- Closes the joint between the top cover and the removable side skirts of a round robot base, and keeps the skirts' top edge from being pushed in.
- Datum: the top cover's lower edge, on the robot's axis.
- The top cover is ABS. Its inside radius is 228.0 mm at the edge and narrows evenly to 226.0 at 32.5 mm above it.
- The skirts have an inside radius of 227 mm and end 1 mm below the datum. They come off outward, and the piece must stay behind on the cover.
- A knee presses a skirt's top edge inward with 100 N over 60 mm.
- Indoors, wiped with household cleaner. One serves the front and one the back: 400 a year.

The skirts must leave outward, so the piece belongs to the cover and hangs inside them. A plain curved strip is enough. I cut it from 3 mm ABS, the cover's own plastic, so that the two bond well, and bend it hot over a form.

The outside radius is 226.9, which leaves the skirts 0.1 mm. The strip reaches 16 mm up into the cover. There the tapering wall has closed to 227.0, and about 2 mm higher a straight strip would jam. Adhesive fills the wedge below, 1.1 mm wide at the edge.

It hangs 9 mm down, so it overlaps the skirts by 8. With the knee's push at its very tip, the strip sees 100 × 9 / (60 × 3²/6) = 10 MPa, against roughly 40 for ABS.

Each strip spans 179°, which leaves 4 mm between the strips' ends at each side of the robot. Strips of 150° would leave 119 mm a side where the 1 mm joint is not closed and no strip stands behind the skirts, though the knee needs only 60 mm. Over the 4 mm the joint does stay open: the ends need that play, as the strips are cut and bent by hand. A knee there still bears on 56 mm of strip, at 100 × 9 / (56 × 3²/6) = 10.7 MPa.

The part in build123d (millimetres):

```python
"""Skirt lip."""

from build123d import *

SHELL_T = 3
BASE_R = 230
LIP_DOWN, LIP_UP, LIP_ARC = 9, 16, 179  # the lips hang from the base top and back both skirts, with 4 between their ends
GLUE = 0.1


def half_section(*outline):
    """The half section of a round piece, from (diameter, z) corners."""
    with BuildSketch(Plane.XZ) as section:
        Polygon(*[(d / 2, z) for d, z in outline], align=None)
    return section.sketch


def ring(bore, d, z0, z1):
    return half_section((bore, z0), (d, z0), (d, z1), (bore, z1))


def curved(r, t, z0, z1, arc, middle=0):
    """A sheet rolled to outside radius r, over that arc."""
    with BuildPart() as sheet:
        revolve(Rot(0, 0, middle - arc / 2) * ring(2 * (r - t), 2 * r, z0, z1), Axis.Z, arc)
    return sheet.part


with BuildPart() as lip:
    add(curved(BASE_R - SHELL_T - GLUE, SHELL_T, -LIP_DOWN, LIP_UP, LIP_ARC))

result = lip.part
```
